When a loaded forearm swings too far, a sprung stop beside the elbow catches it. This arm carries the stop from the elbow's fixed barrel. Datum: the elbow's axis; x toward the column, y sideways toward the stop.
- Barrel: 86 mm outside, steel.
- Two stop ears, 15 mm thick, with inner faces 139 mm apart, centred on x 0. They hold a rod along x at y 181, 26 mm below this part's mid-plane.
- A 90 mm collar slides on that rod between the ears and must stay free.
- A side plate's edge stands at x 11, from y 50 to 65. A brake fills the space in front of x −63, out to y 48.
- The stop pushes with 11 kN along the rod, either way.
- 120 a year; hard knocks expected.

The arm has to pass between side plate and brake, which leaves 74 mm. I use 60 mm, from x −52 to 8: 3 mm clear of the plate and 11 mm clear of the brake.

Close to the barrel the push bends it by 11 kN × 138 mm = 1.5 kNm. With 20 mm of thickness the section modulus is 12 cm³, so the stress is 126 MPa. The low rod adds some twist. S355 has room for both, and it welds to barrel and ears.

Past the side plate the arm widens to 139 mm, so the ears sit flat against its two ends over 28 mm. The inner corners where it widens are rounded by 10 mm, because that is where a blow would start a crack. It stops at y 133, short of the collar's rim.

It is one flat laser-cut shape, with an 86 mm round seat that fits the barrel for welding.

CAD program (CadQuery, mm):

```python
"""Elbow striker."""

import math
import cadquery as cq

ELBOW_D = 86
BUFFER, BUFFER_SQUEEZE = (20.5, 50, 50), 0.5  # bore, outside, length; in 15 mm, at 10.5 kN, one takes up the 85 J of the loaded forearm at 1 m/s
STOP_FACE_T = 20
STOP_HUB_L = 10
STOP_GAP = STOP_FACE_T + 2 * STOP_HUB_L + 2 * (BUFFER[2] - BUFFER_SQUEEZE)
STRIKER_T = 20
STRIKER_ROOT = (-52, 8)
STRIKER_Y = (15, 78, 105, 133)


def make_elbow_striker():
    """About the elbow's axis. It passes in front of the side plate, and widens to carry the stop's ears."""
    (front, back), (root, neck, seat, end), half = STRIKER_ROOT, STRIKER_Y, STOP_GAP / 2
    elbow = cq.Workplane("XY").circle(ELBOW_D / 2).extrude(STRIKER_T)
    return (
        cq.Workplane("XY")
        .polyline([(front, root), (back, root), (back, neck), (half, seat), (half, end), (-half, end), (-half, seat), (front, neck)])
        .close()
        .extrude(STRIKER_T)
        .edges("|Z")
        .filter(lambda e: abs(e.Center().y - neck) < 1)
        .fillet(10)
        .cut(elbow)
        .edges("|Z")
        .filter(lambda e: math.hypot(e.Center().x, e.Center().y) < ELBOW_D / 2 + 1)
        .fillet(1)
    )


result = make_elbow_striker()
```
